Guides light from an LC plug's fibre onto a photodiode. Distances from the barrel's mouth, mm.
- Ferrule: 1.25, sprung with 5 N. Its end face, 0.6 to 0.85 across, must stop at 4.05 without the fibre touching anything. The plug leaves room for a 2.9 nose.
- Frame: a saddle wall 1.1 thick with a 3.3 opening, front face at 3.45, takes the plug's force. The recess ahead is 5.0 across and starts at 2.65; the pocket behind is 6.3 across.
- Photodiode: cap 3.5 across and 2.3 long on a 4.1 header. The light-sensitive chip lies 0.5 ahead of the header. It is aligned by 0.15 in every direction, then bonded.
- Light: 1310 nm. Case at 0 to 70 °C.
- 200,000 a year.

The detector forgives more than a fibre core would, so one moulding can be guide, stop, lens and cup. PPSU is clear enough to try at 1310 nm and stands 70 °C; its transmission must be measured.

- Ground core pins from both ends size the 1.252 bore, the stop and the lens.
- The stop has a 0.4 opening, so even a 0.6 end face rests on a 0.1 ring. The fibre looks into a 0.3 recess and touches nothing.
- The lens has a 0.65 radius and its crown is at 6.4. At an index of about 1.64 it images the fibre some 2.9 behind, at the chip.
- The cup's bore is 3.8, which leaves 0.15 round the cap.
- A 4.9 flange bears on the saddle; a 3.2 neck spans it.

The nose's wall is only 0.82, thin for our moulder's press. It is moulded thicker and skimmed dry to 2.9.

The model, in CadQuery:

```python
"""Receiver barrel."""

import cadquery as cq

FERRULE_D, FERRULE_DEPTH, BARREL_D = 1.25, 4.05, 2.9
RIGID_BORE = FERRULE_D + 0.002
STOP_BORE, STOP_RECESS = 0.4, 0.3  # the receiver's stop meets the ferrule's end face, which is 0.6 to 0.85 across
FLANGE_D, FLANGE_AT, FLANGE_T, MOUTH_D, TIP_BREAK = 4.9, 2.75, 0.7, 1.7, 0.15
NECK_D, NECK_L = 3.2, 1.2
NECK_AT = FLANGE_AT + FLANGE_T
COLLAR_AT = NECK_AT + NECK_L
SPIGOT_AT = COLLAR_AT + FLANGE_T
LENS_FLOOR, LENS_H, LENS_R = 6.0, 0.4, 0.65  # the lens images the fibre at 2 : 1 on the diode, 0.5 ahead of its header
DIODE_AT = 9.8
CAP_D = 3.5
CAP_L = 2.3
GLUE_GAP = 0.15  # all round the can, to align and focus it
CUP_AT, CUP_D, CUP_BORE, CUP_FLOOR, RECEIVER_L = 6.4, 5.9, CAP_D + 2 * GLUE_GAP, DIODE_AT - CAP_L - GLUE_GAP, DIODE_AT - GLUE_GAP
PLAY = 0.05


def turned(*profile):
    """A solid of revolution about y from its corners, each (diameter, y)."""
    return (
        cq.Workplane("XY")
        .polyline([(d / 2, y) for d, y in profile])
        .close()
        .revolve(360, (0, 0, 0), (0, 1, 0))
    )


BARREL_OUTSIDE = [(MOUTH_D, 0), (BARREL_D - 2 * TIP_BREAK, 0), (BARREL_D, 2 * TIP_BREAK), (BARREL_D, FLANGE_AT), (FLANGE_D, FLANGE_AT), (FLANGE_D, NECK_AT),
                  (NECK_D, NECK_AT), (NECK_D, COLLAR_AT), (FLANGE_D, COLLAR_AT), (FLANGE_D, SPIGOT_AT)]

barrel = turned(*BARREL_OUTSIDE, (FLANGE_D, CUP_AT - 0.6), (CUP_D, CUP_AT), (CUP_D, RECEIVER_L), (CUP_BORE + PLAY, RECEIVER_L), (CUP_BORE, CUP_FLOOR),
                (NECK_D - 0.4, CUP_FLOOR), (NECK_D - 1, LENS_FLOOR), (0, LENS_FLOOR), (0, FERRULE_DEPTH + STOP_RECESS), (STOP_BORE - 0.1, FERRULE_DEPTH + STOP_RECESS),
                (STOP_BORE, FERRULE_DEPTH), (RIGID_BORE, FERRULE_DEPTH), (RIGID_BORE, (MOUTH_D - RIGID_BORE) / 2))
lens = cq.Workplane("XY", origin=(0, LENS_FLOOR + LENS_H - LENS_R, 0)).sphere(LENS_R)

result = barrel.union(lens)
```
